Two of these side plates make the inner fork of a boom's joint; with two forks per machine we need 2,400 a year. Zero is the joint's shaft, 25 mm in diameter. The boom's tube lies along -z with its axis at x = +22 mm.

A 19 mm lock pin crosses the fork 135 mm from the shaft, at -78.5° from +x. Between the plates is a bridge, 94 mm wide and centred on the tube, from z = -168 to -176. Webs are welded to the plates from there to z = -270. On the tube's axis at z = -280 is a plunger with a pull ring, which gloved fingers must reach.

At the tightest fold, a corner of the mating fork comes to x = -26.7, z = -117. The pair carries 28.9 kN toward the shaft, along x = +101.

Each plate takes half the force, 14.5 kN, acting 76 mm from the plate's middle. That bends it in its own plane with 1.1 kNm. Across the lock hole the plate is about 101 mm wide and 6 mm thick, which gives about 140 MPa with the thrust included. S355 has ample margin.

The lock pin takes 28.9 x 101/135 = 21.6 kN, so each 19.8 mm hole sees 10.8 kN, or 95 MPa on the pin's width. The shaft's hole is 25.5 mm.

The edge at x = -26 just covers the bridge and misses the mating fork's corner by 0.7 mm. The opposite edge tapers toward the shaft, where the bending fades.

The plate ends at z = -272, just past the webs. A 52 mm notch, open at the bottom, rises to z = -235 and gives fingers room around the plunger.

It is a flat laser-cut part, so outline, notch and holes cost one operation. It is coated after welding.

The part in CadQuery (millimetres):

```python
"""Inner plate, drawn flat about the joint's shaft: y here is the brief's z, and z is the thickness."""

from math import cos, radians, sin
import cadquery as cq

PLATE = 6
SHAFT_HOLE = 25.5
PIN_HOLE = 19.8
INNER = (22, 69.5, 176)
INDEX_R = 135
LOCK_ANGLE = -78.5


def polar(r, angle):
    return r * cos(radians(angle)), r * sin(radians(angle))


x = INNER[0]
p = (
    cq.Workplane("XY")
    .polyline([(x - 48, 26), (x - 48, -272), (x + 54, -272), (x + 54, -135), (19, 26)])
    .close()
    .extrude(PLATE)
)
p = p.edges("|Z").edges(">X").edges(">Y").fillet(20)
p = p.edges("|Z").edges(">Y").fillet(25)

# plunger notch
p = p.pushPoints([(x, -235 - 60)]).slot2D(120, 52, 90).cutBlind(PLATE)

# holes
p = p.pushPoints([(0, 0)]).circle(SHAFT_HOLE / 2).cutBlind(PLATE)
p = p.pushPoints([polar(INDEX_R, LOCK_ANGLE)]).circle(PIN_HOLE / 2).cutBlind(PLATE)

result = p
```
